A 5-inch quadcopter frame is built on this light central plate, and each rear arm pries on it with 1.6 N·m. In (x, y) mm from a datum on the centreline, y aft, M3 press nuts with 4.2 x 2.2 mm shanks take arm screws from below at (±20.8, −39.8), (±8.1, −37), (±21.2, 16.8) and (±7.1, 4.8), and tray screws at (±16.3, −54), (±6, 34.3) and (±6, 63.7); M3 screws hold posts at (±16.2, −72.6), (±10.2, −45), (±10.2, 22) and (±10.2, 75), the middle four flush below. Two 3 mm cheeks stand at x ±12.1 on 5 mm tenons centred at y −87.3 and −78, flight boards take M3 squares of 30.5 and 20 mm at y −11.5, a transmitter squares of 30.5 (M3), 25.5 and 20 mm (M2) at y 49, a receiver holder M2 screws at (0, −69.3) and (0, −53.3), and a cable tie 3.2 mm holes at (±10.2, −57.6).

The plate has to be light and carry many holes, so I rout it from phenolic laminate, at half the density of aluminium. At 2.5 mm it swallows the nuts' 2.2 mm shanks, and the arms lie flat against its underside. The nut holes are 4.1 mm, for a press fit. The nuts go in from above, so the arms' pull draws their flanges onto the plate.

The middle four post holes have 7 mm countersinks, 1.9 mm deep, which leave 0.6 mm of straight hole. Each cheek's rear slot is 0.06 mm tight and holds it; the front one is 0.06 mm loose, so the two don't fight.

The outline is about 52 mm wide over the arm roots, where the prying comes in, and narrows to 31 mm beside the transmitter. Windows of 12 x 24 mm under the flight boards and 14.6 x 22 mm under the transmitter take out mass.

The model, in build123d:

```python
"""Main plate."""

import math
from build123d import *

PLATE_T = 2.5
M2_CLEAR = 2.2
M3_CLEAR = 3.2
SINK_D = 7
NUT_HOLE_D = 4.1
FRONT_MOTOR, FRONT_SWEEP, FRONT_SCREWS = (94, -56), -12.5, [(-75, 0), (-88, 0)]
REAR_MOTOR, REAR_SWEEP, REAR_SCREWS = (88.4, 84), 45, [(-95, 0), (-113.5, 1.5)]
STACK_Y, STACK_PITCHES = -11.5, (30.5, 20)  # flight controller squares, M3
VTX_Y, VTX_PITCHES = 49, ((30.5, M3_CLEAR), (25.5, M2_CLEAR), (20, M2_CLEAR))  # video transmitter squares
HOLDER_Y, HOLDER_PITCH = -61.3, 16  # board square on the receiver holder, M2
POST_X, BAY_HALF, TAIL_Y = 10.2, 33.5, 75
NOSE_POST = (16.2, -72.6)
FRONT_TRAY_NUT = (16.3, -54)
REAR_TRAY_X, REAR_TRAY_HALF = 6, 14.7  # x of both pairs of nuts, and half the distance between the pairs
TIE_HOLE = (10.2, -57.6)
MAIN_NOSE = [(0, -91.3, 22), (12.5, -96.1, 3), (19, -80.3, 1.5), (16.6, -77.6, 1.2), (20.6, -72.8, 3), (15, -66.3, 3)]
MAIN_NECK = [(15.4, -61.6, 3), (19.8, -58, 3), (20.8, -48.2, 3)]
MAIN_WAIST = [(26, -43.6, 3), (26, -38.5, 5), (16.2, STACK_Y, 55), (26.2, 15.5, 4), (25.8, 20.5, 4)]
MAIN_BAY = [(19, 28.5, 12), (19, 35.5, 4), (15.5, 40, 6), (15.5, 58.3, 4)]
MAIN_TAIL = [(20.2, 64, 3), (13, 79.6, 3)]
CHIN_WINDOW = [(1.7, -88.8, 1.05), (4.3, -88.8, 1.05), (9.6, -73.2, 1.05), (6.8, -73.2, 1.05), (1.7, -80, 2)]
BAY_WINDOW = (14.6, 22, 2.5)
STACK_WINDOW = (12, 24, 4)
CAMERA_W = 20
CHEEK_T = 3
INSERT_LIP_T = 0.6
CHEEK_X = CAMERA_W / 2 + INSERT_LIP_T
TENON_TOE = (-89.8, -84.8)
TENON_PLAY = 0.06
TENON_HEEL = (-80.5, -75.5)
TENON_PRESS = 0.06
RELIEF_D = 1.6
RELIEF_BITE = 0.05


def profile(corners):
    """A flat face with straight sides between the corners (x, y, radius)."""
    points, ends, edges = [Vector(x, y) for x, y, _ in corners], [], []
    for k, (*_, radius) in enumerate(corners):
        here = points[k]
        back, on = (points[k - 1] - here).normalized(), (points[(k + 1) % len(points)] - here).normalized()
        half = math.radians(back.get_angle(on)) / 2
        reach = radius / math.tan(half)
        crown = here + (back + on).normalized() * (radius / math.sin(half) - radius) if radius else None
        ends.append((here + back * reach, crown, here + on * reach))
    for k, (start, crown, end) in enumerate(ends):
        assert (start - ends[k - 1][2]).dot(points[k] - points[k - 1]) > 0, f"no room for the radius at {corners[k]}"
        edges.append(Edge.make_line(ends[k - 1][2], start))
        if crown is not None:
            edges.append(Edge.make_three_point_arc(start, crown, end))
    face = Face(Wire(edges))
    return face if face.normal_at().Z > 0 else Face(Wire([edge.reversed() for edge in edges[::-1]]))


def flipped(corners, x=1, y=1, shift=0):
    return [(x * u, y * v + shift, radius) for u, v, radius in corners]


def both_halves(half):
    return half + flipped([corner for corner in half[::-1] if corner[0]], x=-1)


def pairs(*points):
    return [(side * x, y) for x, y in points for side in (1, -1)]


def square(y, pitch):
    return pairs((pitch / 2, y - pitch / 2), (pitch / 2, y + pitch / 2))


def on_arm(motor, sweep, u, v=0):
    """A point of the frame, u outward from a left motor and v toward the tail."""
    c, s = math.cos(math.radians(sweep)), math.sin(math.radians(sweep))
    return motor[0] + u * c - v * s, motor[1] + u * s + v * c


FRONT, REAR = (FRONT_MOTOR, FRONT_SWEEP), (REAR_MOTOR, REAR_SWEEP)
FRONT_ARM_NUTS = pairs(*[on_arm(*FRONT, *at) for at in FRONT_SCREWS])
REAR_ARM_NUTS = pairs(*[on_arm(*REAR, *at) for at in REAR_SCREWS])
ARM_NUTS = FRONT_ARM_NUTS + REAR_ARM_NUTS
REAR_TRAY_NUTS = pairs((REAR_TRAY_X, VTX_Y - REAR_TRAY_HALF), (REAR_TRAY_X, VTX_Y + REAR_TRAY_HALF))
TRAY_NUTS = pairs(FRONT_TRAY_NUT) + REAR_TRAY_NUTS
NOSE_POSTS = pairs(NOSE_POST)
BAY_POSTS = pairs((POST_X, STACK_Y - BAY_HALF), (POST_X, STACK_Y + BAY_HALF))
TAIL_POSTS = pairs((POST_X, TAIL_Y))
HOLDER_POSTS, HOLDER_FEET = square(0, HOLDER_PITCH), [(0, way * HOLDER_PITCH / 2) for way in (-1, 1)]
HOLDER_INSERTS, HOLDER_SCREWS = ([(x, HOLDER_Y + y) for x, y in points] for points in (HOLDER_POSTS, HOLDER_FEET))


def holes(points, d):
    """Round faces to take out of a sketch."""
    return [Face(Wire.make_circle(d / 2, Plane((x, y, 0)))) for x, y in points]


def relief_inset(d):
    """How far from both faces a relief's centre lies when its rim just clears their square corner."""
    return d / 2 * math.sqrt(0.5) - RELIEF_BITE


def tenon_slots(tenon, play, relieved=False):
    """Both cheeks' slots. The reliefs clear the tenons' chamfered corners; a slot without them presses on those corners too."""
    width, length = CHEEK_T + play, tenon[1] - tenon[0] + play
    inset = relief_inset(RELIEF_D)
    with BuildSketch() as slots:
        for centre in pairs((CHEEK_X + CHEEK_T / 2, sum(tenon) / 2)):
            with Locations(centre):
                RectangleRounded(width, length, RELIEF_D / 2)
                if relieved:
                    with GridLocations(width - 2 * inset, length - 2 * inset, 2, 2):
                        Circle(RELIEF_D / 2)
    return slots.sketch


def inverted(points, z):
    return [Location((x, y, z), (180, 0, 0)) for x, y in points]


with BuildPart() as part:
    with BuildSketch():
        add(profile(both_halves(MAIN_NOSE + MAIN_NECK + MAIN_WAIST + MAIN_BAY + MAIN_TAIL)))
        add([profile(CHIN_WINDOW), profile(flipped(CHIN_WINDOW, x=-1))], mode=Mode.SUBTRACT)
        add([tenon_slots(TENON_TOE, TENON_PLAY, relieved=True), tenon_slots(TENON_HEEL, -TENON_PRESS)], mode=Mode.SUBTRACT)
        with Locations((0, VTX_Y)):
            RectangleRounded(*BAY_WINDOW, mode=Mode.SUBTRACT)
        with Locations((0, STACK_Y)):
            RectangleRounded(*STACK_WINDOW, mode=Mode.SUBTRACT)
        add(holes(ARM_NUTS + TRAY_NUTS, NUT_HOLE_D), mode=Mode.SUBTRACT)
        add(holes(NOSE_POSTS + TAIL_POSTS + pairs(TIE_HOLE), M3_CLEAR), mode=Mode.SUBTRACT)
        add(holes(HOLDER_SCREWS, M2_CLEAR), mode=Mode.SUBTRACT)
        for pitch in STACK_PITCHES:
            add(holes(square(STACK_Y, pitch), M3_CLEAR), mode=Mode.SUBTRACT)
        for pitch, d in VTX_PITCHES:
            add(holes(square(VTX_Y, pitch), d), mode=Mode.SUBTRACT)
    extrude(amount=PLATE_T)
    with Locations(*inverted(BAY_POSTS, 0)):
        CounterSinkHole(M3_CLEAR / 2, SINK_D / 2, counter_sink_angle=90)

result = part.part
```
